- When a robot's lifting plate is up, it leaves a hole in the lid. This part closes the hole from below, against dropped labels, screws and fingers.
- Datum: lift axis; z = 0 on four standoffs with M4 threads at (±45, ±92).
- Lid: underside at z = 16, opening 253 x 223 mm.
- Lifting plate: 250 x 220 mm; its underside comes down to z = 5, and to z = 3 at the lift's lower stop.
- Two 25 mm posts with 42 mm end flanges move through at (0, ±87).
- A 12 mm sensor looks up at (30, 52), and a camera with a 64 mm lamp ring at the centre; the ring's top is at z = -8.4.
- A frame tube crosses at x = 130.5.
- Seen from above while the plate is raised. Yearly need: 200.

The well is a shallow tray of 1.5 mm DC01, laser-cut, with four edges folded up and painted black, as it shows under the raised plate.

Outside it measures 256 x 236 mm. That reaches past the lid's opening on all sides and stays 2.5 mm from the frame tube. The edges are 18 mm high and end 1 mm below the lid, so the two don't rattle. The folds stop 4 mm short of each corner, so they need no welding.

Depth is tight: the floor and a button head take 1.5 + 2.2 = 3.7 mm, under a plate that comes down to 5 and, at the lift's lower stop, to 3. On 15 mm standoffs, from which the brief counts its heights, the plate would land on the screw heads 0.7 mm before the stop. The lift top's designer is therefore asked for 12 mm standoffs with the same threads. They set the well 3 mm lower. Counted from its underside, the plate then stops at 6, which is 2.3 mm above the heads, and the lid lies at 19, so the edges are 18 mm high and not 15. The well must not be made before the 12 mm standoffs are agreed: on 15 mm ones its edges would reach 2 mm past the lid's underside, and the lid would not close. The lamp ring's top is still 5.4 mm below the floor.

The openings follow what passes: 45 mm for the post flanges, 66 for the lamp ring and 16 for the sensor. While the plate is up, 10 mm stays open round each 25 mm post: too narrow for a 12 mm test finger, though a small screw can still fall through. One can also slip in over the lamp ring, which lies below the floor.

The model, in build123d:

```python
"""Lift well."""

import math
from build123d import *

HEIGHT = 330
WALL_T = 1.5
LID_T = 2
STROKE = 60
OVERRUN = 2
LIFT_PLATE = (250, 220)
PIN_Y = 87
LIFT_BASE_Z = 104
LIFT_BASE_T = 15
LIFT_TOP_T = 12
LIFT_DECK = LIFT_BASE_Z + LIFT_BASE_T
POST_FLANGE = 42
HOUSING_H = 15
THRUST_CAP_T = 5
THRUST_Z = LIFT_DECK + HOUSING_H
NUT_FLANGE_T = 10
BUSH_L = 80
BUSH_FLANGE_T = 8
CARRIAGE_Z = THRUST_Z + THRUST_CAP_T + OVERRUN + NUT_FLANGE_T
LIFT_TOP_Z = CARRIAGE_Z - BUSH_FLANGE_T + BUSH_L + STROKE + OVERRUN
POSTS_AT = [(0, -PIN_Y), (0, PIN_Y)]
RING_D = 64
CART_SENSOR_AT, CART_SENSOR_D = (30, 52), 12
WELL_Z, WELL_SCREWS = LIFT_TOP_Z + LIFT_TOP_T + 12, [(x, y) for x in (-45, 45) for y in (-92, 92)]  # on 12 mm standoffs
DOWN = (Align.CENTER, Align.CENTER, Align.MAX)


def on(face, points):
    """Places on a face, which is a plane, a place or a height."""
    base = Pos(0, 0, face) if isinstance(face, (int, float)) else Location(face)
    return [base * Pos(*p) for p in points]


def drill(places, d, depth):
    with Locations(*places):
        Cylinder(d / 2, depth, align=DOWN, mode=Mode.SUBTRACT)


def run(points, radii):
    """Straights through the points, with an arc at each corner between them."""
    points = [Vector(p) for p in points]
    edges, last = [], points[0]
    for a, b, c, r in zip(points, points[1:], points[2:], radii):
        u, v = (a - b).normalized(), (c - b).normalized()
        half = math.radians(u.get_angle(v)) / 2
        start, end = b + u * (r / math.tan(half)), b + v * (r / math.tan(half))
        edges.append(Edge.make_line(last, start))
        if r:
            edges.append(Edge.make_three_point_arc(start, b + (u + v).normalized() * (r / math.sin(half) - r), end))
        last = end
    return edges + [Edge.make_line(last, points[-1])]


def shifted(points, radii, by):
    """The same run, moved to its left."""
    points = [Vector(p) for p in points]
    lefts = [Vector(0, 0, 1).cross(b - a).normalized() for a, b in zip(points, points[1:])]
    pairs = list(zip([lefts[0], *lefts], [*lefts, lefts[-1]]))
    return [p + (a + b) * (by / (1 + a.dot(b))) for p, (a, b) in zip(points, pairs)], [r - math.copysign(1, a.cross(b).Z) * by for r, (a, b) in zip(radii, pairs[1:])]


def strip(points, radii, near, far):
    """The face between two distances to the left of a run."""
    a, b = shifted(points, radii, near), shifted(points, radii, far)
    return Face(Wire([*run(*a), Edge.make_line(a[0][-1], b[0][-1]), *run(*b), Edge.make_line(a[0][0], b[0][0])]))


def folded(plane, points, t, width, r=None):
    """Sheet that lies to the left of the points, bent at an inner radius r, centred on the plane."""
    middle, _ = shifted(points, [], t / 2)
    section = strip(middle, [(r or t) + t / 2] * (len(points) - 2), -t / 2, t / 2)
    extrude(plane.offset(-width / 2) * section, width, dir=plane.z_dir)


x, y = LIFT_PLATE[0] / 2 + 3, LIFT_PLATE[1] / 2 + 8
rim, relief = HEIGHT - LID_T - 1 - WELL_Z, 2 * WALL_T + 1
with BuildPart() as well:
    for plane, reach, width in ((Plane.XZ, x, y), (Plane.YZ, y, x)):
        folded(plane, [(-reach, rim), (-reach, 0), (reach, 0), (reach, rim)], WALL_T, 2 * (width - relief))
    for spots, d in (([(0, 0)], RING_D + 2), (POSTS_AT, POST_FLANGE + 3), ([CART_SENSOR_AT], CART_SENSOR_D + 4), (WELL_SCREWS, 5)):
        drill(on(WALL_T, spots), d, WALL_T)

result = well.part
```
